One side of a sheet hood over a robot's elbow must come off for service, and this part closes it. Coordinates are x forward and z up from the elbow axis, in millimetres. Milled pads with M5 threads lie at (20, 172), (85, 150) and (178, 237). The hood's lip ends at z = 252, and its rear wall leans 5°, its inner face passing x = -158 at z = 296 and further back below. The hood's floor lies at z = 89, behind a round drum of 282 mm diameter centred on the axis. A tube bracket stands forward of x = 194, up to z = 178. Soft seals under the rear and lower edges, and along the rim of the elbow housing, which slopes from (-75, 95) to (98, 295), are squeezed 1.2 mm; none lies under the top edge. Spray and a leaning hand are the only loads; 300 a year.

All the pads lie in one plane, so the panel is flat: laser-cut from 2 mm DC01, its edges broken on the mill, then painted.

The outline follows its neighbours. The top edge runs at z = 251.5, half a millimetre under the lip. Nothing lies behind that joint from x = -151 to 57, so bare it would let spray into the hood through a slot 0.5 mm wide and 208 mm long. The panel lies flush with the lip and can't lap it without a bend, so a waterproof tape 25 mm wide and 240 mm long covers the joint from the rear edge on. It grips 12 mm of panel and of lip, and ends 23 mm past the slot. It is stuck on clean, dry paint once the screws are in, and renewed each time the panel comes off. The rear edge leans 5° with the hood's wall, 2 mm in front of its inner face. The lower edge is at z = 88, just covering the floor's edge, and then follows the drum on a 144 mm radius, 3 mm clear of it.

In front the panel steps up at x = 106 and goes on as a strip from z = 222 to the lip, which keeps it 44 mm above the tube bracket. A 20 mm radius in that inner corner spreads the bending when someone pulls the strip.

Three 5.5 mm holes take the M5 screws; the forward one holds the strip, which would otherwise stand free for 156 mm.

The part in OpenSCAD (millimetres):

```openscad
// Hood panel, drawn flat: x is forward and y is up from the elbow axis (the brief's z); z = 0 is the outer face.

$fn = 96;

CLEAR_M5 = 5.5;
ELBOW_DRUM = 282;
BRIDGE_AT = [168, 158];
HOOD_THICK = 2;
HOOD_TOP = 300;
HOOD_BACK = -156;
HOOD_FRONT = 262;
HOOD_LOW = 88;
HOOD_STEP = 222;
HOOD_RAKE = 5;
HOOD_LIP = 252;
CHEEK_SCREWS = [[20, 172]];
PANEL_SCREWS = concat(CHEEK_SCREWS, [[85, 150], [178, 237]]);
eps = 0.01;

function unit(v) = v / norm(v);

// Points of the arc of radius r at corner p, coming from a and going to b.
function bend(a, p, b, r) =
    let (
        u = unit(a - p),
        v = unit(b - p),
        half = acos(u * v) / 2,
        centre = p + unit(u + v) * r / sin(half),
        start = p + u * r / tan(half) - centre,
        from = atan2(start[1], start[0]),
        sweep = (cross(u, v) < 0 ? 1 : -1) * (180 - 2 * half),
        steps = ceil($fn * abs(sweep) / 360)
    )
    [for (i = [0:steps]) centre + r * [cos(from + sweep * i / steps), sin(from + sweep * i / steps)]];

// A closed outline through corners [x, y, radius].
module rounded(points) {
    n = len(points);
    xy = [for (p = points) [p[0], p[1]]];
    polygon([
        for (i = [0:n - 1])
            for (q = points[i][2] > 0
                    ? bend(xy[(i + n - 1) % n], xy[i], xy[(i + 1) % n], points[i][2])
                    : [xy[i]])
                q
    ]);
}

HOOD_BEND = HOOD_THICK;
HOOD_UNDER = HOOD_TOP - HOOD_THICK;

// A side of the hood below its bend, between two heights; it stays clear of the drum,
// and of a bridge on the hood's other side, which has the same outline.
module hood_side(screws, low = 0, top = HOOD_TOP) {
    high = HOOD_UNDER - HOOD_BEND;
    r = ELBOW_DRUM / 2 + 3;
    front = BRIDGE_AT[0] - 62;
    back = HOOD_BACK - (high - HOOD_LOW) * tan(HOOD_RAKE);

    difference() {
        intersection() {
            rounded([
                [HOOD_BACK, high, 0],
                [back, HOOD_LOW, 5],
                [front, HOOD_LOW, 0],
                [front, HOOD_STEP, 20],
                [HOOD_FRONT, HOOD_STEP, 5],
                [HOOD_FRONT, high, 0]
            ]);
            translate([2 * HOOD_BACK, low])
                square([2 * (HOOD_FRONT - HOOD_BACK), top - low]);
        }
        circle(r, $fn = 360);
        for (at = screws)
            translate(at)
                circle(d = CLEAR_M5);
    }
}

linear_extrude(HOOD_THICK)
    hood_side(PANEL_SCREWS, top = HOOD_LIP - 0.5);  // the joint under the lip is taped once the panel is on
```
